Three identical reduction gears per robot, 900,000 a year: one in each wheel drive, one in the brush drive. Each takes the motor's speed down by three and passes it on in the next plane.
- It runs free on a fixed 2 mm steel pin, between two faces 7.9 mm apart.
- Input: a 12-tooth motor pinion, module 0.5, profile shift +0.3, 12 mm away, within 3.9 mm of the lower face.
- Output: a gear of module 0.5 and shift −0.3, 3.6 mm wide, starting 4.15 mm above the lower face. It has 36 teeth at 12 mm in the wheel drives, and 30 teeth at 10.5 mm in the brush drive.
- Worst load: 0.06 N m at this gear, in the brush drive, at up to 3,300 rpm. The steady load there is 0.028 N m.
- Greased once, for life.

A ratio of three from a 12-tooth pinion needs 36 teeth. The second plane needs a pinion too, and both are moulded in one piece, so no joint has to carry the torque. Acetal runs quietly on a steel pin at this speed.

The output pinion has 12 teeth as well. At a 20° pressure angle it would be undercut without a shift of about (17 − 12)/17 = 0.29, so it gets +0.3. The large gear gets −0.3, which keeps the centre distance at the plain 12 mm.

The load on the pinion is 0.06/0.003 = 20 N. Over 3.6 mm of face that is 20/(3.6 × 0.5 × 0.3) = 37 MPa at the root, against about 65 MPa for acetal. That covers short peaks only: over tens of millions of turns acetal teeth bear about 25 MPa. The steady load gives 0.028/0.003 = 9.3 N and 17 MPa, which they do bear.

Acetal cracks first in sharp corners at the root, and the factor of 0.3 counts on rounded ones. So every tooth root has a radius of 0.15 mm; the 0.15 mm between tip and root leaves room for it.
 The large gear is 3.6 mm wide and the whole part 7.6 mm long, which leaves 0.3 mm of end play. The bore is 2.1 mm. A ring-shaped recess 1.4 mm deep thins the disc.

The part in CadQuery (millimetres):

```python
"""First gear. z = 0 is its lower end, 0.15 mm above the brief's lower face when the end play is shared equally."""

import math
import cadquery as cq

FINE = 0.5
PINION = 12
SHIFT = 0.3
BACKLASH = 0.1
ROOT_R = 0.15  # no sharp corner where the teeth bend
FAST_TEETH = 36
FACE = 3.6
LAYERS = (0.5, 4.5, 8.5)


def polar(r, angle):
    return r * math.cos(math.radians(angle)), r * math.sin(math.radians(angle))


def teeth(module, count, shift, z0, z1):
    """Involute teeth of 20 degrees with rounded roots, the first one on +x."""
    pressure, pitch = math.radians(20), module * count / 2
    base, tip, root = pitch * math.cos(pressure), pitch + module * (0.95 + shift), pitch - module * (1.25 - shift)
    involute = lambda r: math.sqrt((r / base) ** 2 - 1) - math.acos(base / r)
    half = lambda r: math.degrees((math.pi / 2 + 2 * shift * math.tan(pressure) - BACKLASH) / count + involute(pitch) - involute(max(r, base)))
    at = lambda r, side, angle: polar(r, angle + side * half(r))
    middle = (base + tip) / 2

    outline = cq.Workplane("XY", origin=(0, 0, z0)).moveTo(*at(root, 1, -360 / count))
    for angle in (360 * k / count for k in range(count)):
        outline = (
            outline.lineTo(*at(root, -1, angle))
            .lineTo(*at(base, -1, angle))
            .threePointArc(at(middle, -1, angle), at(tip, -1, angle))
            .lineTo(*at(tip, 1, angle))
            .threePointArc(at(middle, 1, angle), at(base, 1, angle))
            .lineTo(*at(root, 1, angle))
        )
    return (
        outline.close()
        .extrude(z1 - z0)
        .edges("|Z")
        .filter(lambda e: math.hypot(e.Center().x, e.Center().y) < root + 0.01)
        .fillet(ROOT_R)
    )


recess = cq.Workplane("XY").circle(15 / 2).circle(8.4 / 2).extrude(1.4)

gear = (
    teeth(FINE, FAST_TEETH, -SHIFT, 0, FACE)
    .union(teeth(FINE, PINION, SHIFT, FACE, LAYERS[1] - LAYERS[0] + FACE))
    .cut(recess)
    .cut(cq.Workplane("XY").circle(2.1 / 2).extrude(10))
)

result = gear
```
